This part carries one shoulder of a manikin and fixes it to the spine plate. Twelve are needed a year.

Sideways distances are from the body's mid-plane. The shoulder axis runs sideways, 31 mm behind the spine plate's rear face. The plate ends at 88 mm and has two M6 threads at 69 mm, 14 mm above and below the axis. These screws are driven from behind, through an opening that reaches to 84 mm.

Two flanged bearings hold the shaft: 20 × 32 × 7 mm, flange 35 × 1.5 mm, their outermost faces at 92.5 and 139.5 mm. A 6 mm stop pin, 24 mm long, stands 25 mm behind the axis and 6 mm proud toward the arm. A technician also needs to lock the 20 mm shaft from behind with a key, at 107 mm.

The finished arm slides in from the side through a slot 66 mm deep and 46 mm high. A 100 N pull at the hand gives 45 N m across the bearings, in any plane, or 1.8 kN on the pin.

The bearings sit beyond the edge of the spine plate and the screws must sit inside the back opening. So the part is a block with a tail: a block 44 mm long for the bearings, and a foot 78 mm long and 9 mm thick that brings the screw holes in to 69 mm.

It is milled from an aluminium 6061 block, 44 mm wide and 64 mm high, which passes the slot with 1 mm all round. One 31.98 mm bore goes straight through and grips both bearings, with their flanges against the end faces. That keeps the seats in line in a single pass. The pin hole, 5.97 mm for a press fit, is finished in the same set-up, so the stop sits true to the axis.

The pull at the hand is worst where it bends the foot across its 9 mm, at the screw holes. Two holes of 6.6 mm leave 30.8 mm of its width: 45 N m / 416 mm³ = 108 MPa, about 40 % of the yield strength of 6061-T6.

An M8 thread from the back breaks into the bore and takes the locking screw. It lies beyond the end of the pin hole.

The model, in build123d:

```python
"""Shoulder bracket, lying with its foot on z = 0, the spine plate's rear face, and z toward the figure's back.
The bore runs along y; y = 0 is the outer end face, 138 mm from the body's mid-plane."""

from build123d import *

SHOULDER_X = -7
TORSO_FACE = 143
KEY_PORT_Y = 107
TORSO_END_WALL = 5
SPINE_X = 24


def hole(at, along, d, depth, **cut):
    """A hole for drilled() to cut; one that is tapped is drawn at the thread's major diameter."""
    return dict(at=tuple(at), along=tuple(along), d=d, depth=depth, **cut)


def drilled(holes):
    cutters = []
    for h in holes:
        plane, r = Plane(h["at"], z_dir=h["along"]), h["d"] / 2
        mouth = [(h["tap"] / 2, -1), (h["tap"] / 2, h["thread"]), (r, h["thread"])] if h.get("thread") else [(h.get("tap", h["d"]) / 2, -1)]
        r = mouth[-1][0]
        if rim := h.get("countersink", 0) / 2:
            mouth = [(rim, -1), (rim, 0), (r, rim - r)]
        corners = [(0, -1), *mouth, (r, h["depth"]), (0, h["depth"] + 0.6 * r)]
        cutters.append(plane * Solid.revolve(Face(Wire.make_polygon([(a, 0, b) for a, b in corners])), 360, Axis.Z))
    return cutters


def tapped(at, along, size, thread=None, through=None):
    core = {3: 2.5, 4: 3.3, 5: 4.2, 6: 5, 8: 6.8}[size]
    return hole(at, along, core, through, tap=size) if through else hole(at, along, core, thread + round(size / 2), tap=size, thread=thread)


Y = (0, 1, 0)
DOWN = (0, 0, -1)
RIGHT = (0, -1, 0)
SHAFT_D = 20
BRACKET_L = 44
BRACKET_R = 22
SHOULDER_BEARING = (SHAFT_D, 32, 7)
SHOULDER_SEAT = SHOULDER_BEARING[1] - 0.02
SHOULDER_STOP_AT = 25
SHOULDER_STOP_D = 6
SHOULDER_STOP_IN = 18
SHOULDER_STOP_SEAT = SHOULDER_STOP_D - 0.03
LOCK_D = 8
BRACKET_AXIS, BRACKET_FOOT_T, BRACKET_FOOT_L, BRACKET_SCREW_Y, BRACKET_SCREW_X = SPINE_X - SHOULDER_X, 9, 78, 69, 14
BRACKET_H, LOCK_Y = BRACKET_AXIS + SHOULDER_STOP_AT + 8, KEY_PORT_Y - TORSO_FACE + TORSO_END_WALL
LOCK_HOLE = tapped((0, LOCK_Y, BRACKET_H), DOWN, LOCK_D, through=BRACKET_H - BRACKET_AXIS - SHAFT_D / 2)

with BuildPart() as bracket:
    Box(2 * BRACKET_R, BRACKET_FOOT_L, BRACKET_FOOT_T, align=(Align.CENTER, Align.MAX, Align.MIN))
    Box(2 * BRACKET_R, BRACKET_L, BRACKET_H, align=(Align.CENTER, Align.MAX, Align.MIN))
    with Locations(*[(side * BRACKET_SCREW_X, -BRACKET_SCREW_Y, BRACKET_FOOT_T) for side in (1, -1)]):
        Hole(6.6 / 2)
    with Locations(Plane((0, 0, BRACKET_AXIS), z_dir=Y)):
        Hole(SHOULDER_SEAT / 2, BRACKET_L)
    add(drilled([hole((0, 0, BRACKET_AXIS + SHOULDER_STOP_AT), RIGHT, SHOULDER_STOP_SEAT, SHOULDER_STOP_IN + 2), LOCK_HOLE]), mode=Mode.SUBTRACT)

result = bracket.part
```
